When the robot backs onto its dock, two sprung fingers touch two of these and charge the battery with 12 A. We need 120 a year.

A finger's tip is 10 mm wide and 6 high. It may arrive 35 mm to either side of the contact's centre and 3 mm above or below it, and it may slide a little. The contact lies behind a window in the rear panel, 96 mm wide and 18 high, and must not touch the panel's metal. It is backed by an insulating plate whose remaining thickness behind it is 5 mm. At each screw a brass sleeve, 6 mm outside, 4.3 inside and 5 long, passes through that plate. The lead's ring terminal is clamped on the back of that plate, against the end of a sleeve, and nothing may stand proud of the contact's front face.

The second contact sits 31 mm higher. Both are open to rain and road dirt.

The finger's wander sets the size, not the current. It needs at least 35 + 5 mm to each side and 3 + 3 up and down. I make the face 92 × 14 mm, which gives 41 and 4 mm of travel for the tip's centre and leaves 2 mm to the window's edge all round. At 12 A its 70 mm² section carries only 0.17 A/mm².

Brass C360 conducts well enough and machines easily. Nickel plating keeps the face from tarnishing in the rain.

The thickness is 5 mm, for the threads. Two M4 holes, 30 mm either side of the centre, go right through and give seven turns each. Screws come from behind through the insulator's brass sleeves, which take the clamping force and the current, so that creeping plastic can't loosen the lead. Sleeve and contact make 10 mm together, and a 10 mm screw may be 0.3 mm too long, so each needs something under its head: one clamps the lead's ring terminal, and the other must get an M4 washer, 0.8 mm thick. Both then end below the face and hold by about six turns, and a sliding finger meets neither head nor tip.

The contact is milled from flat bar, with corners rounded to 3 mm.

The model, in FreeCAD:

```python
"""Charge contact."""

import FreeCAD as App
import Part
from FreeCAD import Vector

CONTACT_L = 92
CONTACT_H = 14
CONTACT_SCREW = 30


def oblong(w, l, r, h):
    box = Part.makeBox(w, l, h, Vector(-w / 2, -l / 2, 0))
    corners = [
        e for e in box.Edges
        if abs(e.Vertexes[0].X - e.Vertexes[1].X) < 1e-6
        and abs(e.Vertexes[0].Y - e.Vertexes[1].Y) < 1e-6
    ]
    return box.makeFillet(r, corners)


def pegs(d, points, z0, z1):
    return [Part.makeCylinder(d / 2, z1 - z0, Vector(x, y, z0)) for x, y in points]


contact = oblong(CONTACT_L, CONTACT_H, 3, 5)
contact = contact.cut(pegs(4, [(-CONTACT_SCREW, 0), (CONTACT_SCREW, 0)], -1, 6))

result = contact
Part.show(result)
```
